This closes the bottom of a cutter motor that works under water, and steadies the spindle's tail. Heights are along the spindle, positive toward the tool.

The housing's foot is at −67.5. It is 100 mm outside and 81.5 inside, with a lug on each side, along y, whose M5 thread is 54.5 mm from the axis. The tail bearing, 12 × 28 × 8, sits on the spindle from −67 to −59 and must be free to slide as the spindle grows warm. A wave washer, 27.6 mm across and 0.8 high when fitted, pushes it up with 40 N. A nut on the spindle turns down to −52. An earth strap arrives at x 14, y −24 and needs an M4 thread on bare metal at −63.

Side load from the tool puts 210 N on the bearing. Keep it light, since it hangs at the end of an arm. We build 60 a year.

Light weight and a true bearing seat lead the design. It is turned from aluminium 6061-T6 and anodised, with pilot and seat cut in one chucking.

The pilot is 81.4 mm and carries a 1.5 mm O-ring. The flange is 5.5 mm thick and follows the housing's outline, with a lug on each side for an M5 screw from below. Under it the edge tapers from 100 to 82 mm.

A 36 mm boss holds the bearing and ends at −55.5, which is 3.5 mm below the nut. Its bore is 28.012 mm, so the bearing can slide. The bore is masked from the anodising, as a film of 10 µm would take 0.010 mm of the 0.012 mm of play. The bore is 12.3 mm deep, enough for bearing and wave washer with a lead-in above. A 20 mm recess below keeps the spindle's end clear.

Around the boss I mill an arc-shaped pocket, 18 mm wide, over 215°. It takes out some 60 g and leaves a 6 mm floor. The pocket stops short of the earth point, where solid metal remains for the M4 thread, 9 mm deep. The thread and a face 10 mm across around it are masked too, because the anodic film insulates and the earth strap needs bare metal.

The part in build123d (millimetres):

```python
"""Motor base."""

import math
from build123d import *

PITCH = {2: 0.4, 3: 0.5, 4: 0.7, 5: 0.8, 6: 1, 8: 1.25, 10: 1.5, 14: 2}
CLEAR = {2: 2.4, 3: 3.4, 4: 4.5, 5: 5.5, 6: 6.6, 8: 9}
LEAD = 0.5  # lead-in chamfer
SEAT = 0.012
MOTOR_D = 100
MOTOR_SEAM = -67.5
MOTOR_FOOT = -73
MOTOR_BOTTOM = -80
LUG_AT = 54.5
LUG_R = 6
CAP_PLAY = 0.1
LOWER_BORE = 81.5
MOTOR_EARTH = (14, -24, -63)
BASE_POCKET = (28, 18)
BASE_TOP = -63
TAIL_BEARING_Z = -67
X, Y, Z = Vector(1, 0, 0), Vector(0, 1, 0), Vector(0, 0, 1)


def at(origin, z=Z, x=None):
    """The place whose z axis points along z."""
    return Location(Plane(origin, x_dir=x or (X if abs(Vector(z).X) < 0.9 else Y), z_dir=z))


def outline(*points):
    """A closed sketch. A third number rounds that corner, or chamfers it if negative; "arc" makes the point the middle of an arc."""
    spots, marks = [Vector(*p[:2]) for p in points], []
    for k, p in enumerate(points):
        here, size = spots[k], p[2] if len(p) > 2 else 0
        back, on = ((q - here).normalized() for q in (spots[k - 1], spots[(k + 1) % len(spots)]))
        if size == "arc" or not size:
            marks.append((here, size == "arc"))
        elif size < 0:
            marks += [(here - back * size, False), (here - on * size, False)]
        else:
            half = math.radians(back.get_angle(on)) / 2
            crest = here + (back + on).normalized() * (size / math.sin(half) - size)
            marks += [(here + back * (size / math.tan(half)), False), (crest, True), (here + on * (size / math.tan(half)), False)]
    edges = []
    for k, (here, middle) in enumerate(marks):
        ahead, bent = marks[(k + 1) % len(marks)]
        if middle:
            edges.append(Edge.make_three_point_arc(marks[k - 1][0], here, ahead))
        elif not bent and (ahead - here).length > 1e-6:
            edges.append(Edge.make_line(here, ahead))
    face = Face(Wire(edges))
    return face if face.normal_at().Z > 0 else -face


def along(axis, sketch, start, end, mode=Mode.ADD):
    """Extrudes a sketch between two places on an axis. Its coordinates are y, z along X; x, z along Y; x, y along Z."""
    plane = Plane.YZ.offset(start) if axis is X else Plane.XZ.offset(-start) if axis is Y else Plane.XY.offset(start)
    extrude(plane * sketch, amount=end - start, dir=axis, mode=mode)


def turned(*points, mode=Mode.ADD):
    """Revolves a section of (diameter, z) corners about z."""
    revolve(Plane.XZ * outline(*[(p[0] / 2, *p[1:]) for p in points]), Axis.Z, mode=mode)


def sink(points, way, *steps):
    """Holes that enter at points and run along way; steps are (diameter, depth) down their wall."""
    wall = [(0, steps[0][1]), *[(d / 2, z) for d, z in steps], (0, steps[-1][1])]
    tool = Solid.revolve(Plane.XZ * outline(*wall), 360, Axis.Z)
    add([tool.moved(at(p, way)) for p in points], mode=Mode.SUBTRACT)


def drilled(points, way, d, depth, lead=0):
    sink(points, way, *([(d + 2 * lead, 0), (d, lead)] if lead else [(d, 0)]), (d, depth))


def tapped(points, way, d, depth, pitch=None):
    """A blind thread, with three pitches of core hole below it."""
    pitch = pitch or PITCH[d]
    core = round(d - pitch + 0.001, 1)
    sink(points, way, (d, 0), (d, depth), (core, depth), (core, depth + 3 * pitch))


SIDES = (-1, 1)


def lugged(d):
    """The motor's round with a screw lug on each side."""
    with BuildSketch() as ring:
        Circle(d / 2)
        SlotOverall(2 * (LUG_AT + LUG_R), 2 * LUG_R, rotation=90)
        fillet([v for v in ring.vertices() if abs(math.hypot(v.X, v.Y) - d / 2) < 0.01 and abs(v.X) < LUG_R + 1], 3.3)
    return ring.sketch


d, seat = LOWER_BORE - CAP_PLAY, TAIL_BEARING_Z
with BuildPart() as base:
    along(Z, lugged(MOTOR_D), MOTOR_FOOT, MOTOR_SEAM)
    turned((0, MOTOR_BOTTOM), (82, MOTOR_BOTTOM), (MOTOR_D, MOTOR_FOOT), (0, MOTOR_FOOT))
    turned((0, MOTOR_SEAM), (d, MOTOR_SEAM), (d, -66.3), (d - 2.3, -66.3), (d - 2.3, -64.3), (d, -64.3), (d, BASE_TOP, -0.3), (36, BASE_TOP), (36, seat + 11.5, -LEAD), (0, seat + 11.5))
    sink([(0, 0, seat + 11.5)], -Z, (29, 0), (28 + SEAT, LEAD), (28 + SEAT, 12.3), (20, 12.3), (20, 14.5))  # slides over the tail bearing
    with BuildSketch(Plane.XY.offset(MOTOR_FOOT - 1)):
        SlotArc(CenterArc((0, 0), BASE_POCKET[0], 25, 215, mode=Mode.PRIVATE), BASE_POCKET[1])
    extrude(amount=12, mode=Mode.SUBTRACT)
    tapped([MOTOR_EARTH], -Z, 4, 9)
    drilled([(0, s * LUG_AT, MOTOR_FOOT) for s in SIDES], Z, CLEAR[5], MOTOR_SEAM - MOTOR_FOOT)

result = base.part
```
